This plate closes the 196 mm cylinder of a pneumatic gripper and is the face that sits on the robot's adapter, with three M12 bolts on a 223 mm circle and two 10 mm dowels on a 220 mm circle, 84° either side of the bolt by the air ports. Measured from that face, the 244 mm housing starts at 10 mm, with threads for twelve M8 countersunk screws and two 4 mm pins on a 220 mm circle (seen from the cylinder, the screws are 24, 48, 72 and 96° anticlockwise from each M12 bolt, the pins 156° anticlockwise and 36° clockwise from the port bolt); the piston must stop with its 195.4 mm rim at 13.5 while its 60 mm hub hangs down to 7.5, and opening air enters from the cylinder wall at about 12.8, 15° clockwise from the port bolt in the same view. Two air drillings, 103 mm out and 27.5 mm either side of the port bolt, must be usable from below. Two magnetic switches slide into the housing from below, 105 mm out and 22 mm either side of the bolt 120° anticlockwise from the port bolt, and each needs a 10 mm groove through the plate's edge; a sensor's lead needs one of 16 mm under each jaw, midway between the bolts. It takes 8 bar and a 23 kN piston landing; 150 a year, light enough for a robot arm.

At 8 bar the air pushes on the plate with about 26 kN out to its seal, or 2.2 kN per M8 screw. Aluminium 7075 carries that at low mass. The plate is turned from both sides, milled, drilled and hard anodised.

The flange is 10 mm thick. A spigot 195.8 mm across leads it into the bore, and its rim, from 184 mm outward, stands 0.5 mm proud to stop the piston while air still reaches the piston's face. A 12 mm notch lets the opening air in past that rim. A well 62 mm across, with its floor at 7 mm, clears the hub by 0.5 mm below.

One pin sits in a reamed hole. The other has a slot 4.05 mm wide that runs toward the first, so the scatter in their distance cannot jam the plate. Screw heads sit 0.3 mm below the mounting face. Two M6 threads meet the air drillings.

The part in CadQuery (millimetres):

```python
"""Bottom plate."""

from math import atan2, cos, degrees, radians, sin, tan
import cadquery as cq

BORE_D = 196
FLANK_ANGLES = (60, 180, 300)
PORT_FLANK = FLANK_ANGLES[2]
EDGE, MOUTH = 0.5, 0.3  # chamfers on lead-ins and edges, and on the mouths of holes
BASE_D = 244
PLATE_T = 10
BOLT_U = 111.5
BOLT_D = 13
LEAD_GROOVE_U, LEAD_GROOVE_W = 120, 16  # for a sensor's lead, under each jaw
SWITCH_FLANK = FLANK_ANGLES[0]
SWITCH_VS = (-22, 22)
ACCESS_U = 107.5
ACCESS_W = 10
PORT_V = 27.5
RISER_U = 103
INLET_ANGLE = PORT_FLANK - degrees(atan2(PORT_V, RISER_U))
GRUB_M = 6
SPIGOT_Z, SPIGOT_PLAY = 13.5, 0.2
STOP_RIM_BORE, STOP_RIM_H = 184, 0.5
NOTCH_U, NOTCH_W = 86, 12
WELL_D, WELL_Z = 62, 7  # clears the piston's hub
PLATE_SCREW_M = 8
PLATE_SCREW_U = 110
PLATE_SCREW_ANGLES = [flank + 24 * k for flank in FLANK_ANGLES for k in (1, 2, 3, 4)]
PLATE_SCREW_SUNK = 0.3  # keeps the heads off the mounting face
DOWEL_D, DOWEL_ANGLES = 10, (PORT_FLANK - 84, PORT_FLANK + 84)  # H7, for DIN 7979 mounting dowels
PLATE_PIN_ANGLES = (PORT_FLANK + 156, PORT_FLANK - 36)  # the first pin locates the plate, the second clocks it in a slot
PIN_D = 4
PIN_DEPTH = 4.2
PIN_CORE = 3.8
PIN_CORE_DEPTH = 5
PIN_SLOT_W, PIN_SLOT_RUN = PIN_D + 0.05, 1  # the run between its end centres takes up the scatter of the pins' distance
PLATE_GROOVE_D, PLATE_GROOVE_W, PLATE_GROOVE_DEPTH = 203, 2.6, 1.5  # the ring lies on the outer wall, squeezed by 25%
CLEAR = {5: 5.5, 8: 9, 16: 17}
SINK = 2.24  # ISO 10642 head, in thread diameters

PIN_SLOT_ANGLE = PLATE_PIN_ANGLES[1] + 90 + (PLATE_PIN_ANGLES[0] - PLATE_PIN_ANGLES[1]) / 2


def level(z):
    return cq.Workplane("XY", origin=(0, 0, z))


def spot(angle, u, v=0):
    """The point at u along the direction of an angle, and v across it."""
    a = radians(angle)
    return (u * cos(a) - v * sin(a), u * sin(a) + v * cos(a))


def pin_seat():
    """The room of an index pin's reamed hole below z = 0, with the drill's point."""
    r, core_r = PIN_D / 2, PIN_CORE / 2
    return (
        cq.Workplane("XZ")
        .polyline([
            (0, 0),
            (r + MOUTH, 0),
            (r, -MOUTH),
            (r, -PIN_DEPTH),
            (core_r, -PIN_DEPTH),
            (core_r, -PIN_CORE_DEPTH),
            (0, -PIN_CORE_DEPTH - core_r / tan(radians(140 / 2))),
        ])
        .close()
        .revolve(360, (0, 0), (0, 1))
    )


top = level(PLATE_T)
# Seen from below, y and so the angles run the other way
underside = cq.Workplane(cq.Plane(origin=(0, 0, 0), xDir=(1, 0, 0), normal=(0, 0, -1)))

plate = (
    level(0)
    .circle(BASE_D / 2)
    .extrude(PLATE_T)
    .copyWorkplane(level(0))
    .polarArray(LEAD_GROOVE_U + LEAD_GROOVE_W / 2, 0, 360, 3)
    .slot2D(2 * LEAD_GROOVE_W, LEAD_GROOVE_W)
    .cutBlind(PLATE_T)
    .copyWorkplane(level(0))
    .pushPoints([spot(SWITCH_FLANK, ACCESS_U + ACCESS_W, v) for v in SWITCH_VS])
    .slot2D(3 * ACCESS_W, ACCESS_W, SWITCH_FLANK)
    .cutBlind(PLATE_T)
    .copyWorkplane(top)
    .circle(PLATE_GROOVE_D / 2)
    .circle(PLATE_GROOVE_D / 2 - PLATE_GROOVE_W)
    .cutBlind(-PLATE_GROOVE_DEPTH)
)

# The spigot leads the plate in, and its rim stops the piston; a notch lets the opening air in
plate = (
    plate.copyWorkplane(top)
    .circle((BORE_D - SPIGOT_PLAY) / 2)
    .extrude(SPIGOT_Z - PLATE_T)
    .faces(">Z")
    .edges()
    .chamfer(EDGE)
    .copyWorkplane(level(SPIGOT_Z))
    .cboreHole(WELL_D, STOP_RIM_BORE, STOP_RIM_H, SPIGOT_Z - WELL_Z)
    .copyWorkplane(top)
    .pushPoints([spot(INLET_ANGLE, NOTCH_U + NOTCH_W)])
    .slot2D(3 * NOTCH_W, NOTCH_W, INLET_ANGLE)
    .cutBlind(SPIGOT_Z - PLATE_T)
)

plate = (
    plate.copyWorkplane(underside)
    .pushPoints([spot(-a, PLATE_SCREW_U) for a in PLATE_SCREW_ANGLES])
    .cskHole(CLEAR[PLATE_SCREW_M], SINK * PLATE_SCREW_M + 2 * PLATE_SCREW_SUNK, 90)
    .copyWorkplane(top)
    .pushPoints([spot(a, BOLT_U) for a in FLANK_ANGLES])
    .hole(BOLT_D)
    .copyWorkplane(underside)
    .pushPoints([spot(-a, PLATE_SCREW_U) for a in DOWEL_ANGLES])
    .cskHole(DOWEL_D, DOWEL_D + 2 * EDGE, 90)
    .copyWorkplane(top)
    .pushPoints([spot(PORT_FLANK, RISER_U, v) for v in (-PORT_V, PORT_V)])
    .hole(GRUB_M)  # hose-free direct ports
)

# A reamed hole for the first index pin, and a slot for the second
plate = plate.cut(pin_seat().translate((*spot(PLATE_PIN_ANGLES[0], PLATE_SCREW_U), PLATE_T)))
for width, depth, taper in ((PIN_SLOT_W, PIN_DEPTH, 0), (PIN_SLOT_W + 2 * MOUTH, MOUTH, 45)):
    plate = (
        plate.copyWorkplane(top)
        .pushPoints([spot(PLATE_PIN_ANGLES[1], PLATE_SCREW_U)])
        .slot2D(PIN_SLOT_RUN + width, width, PIN_SLOT_ANGLE)
        .cutBlind(-depth, taper=taper)
    )

result = plate
```
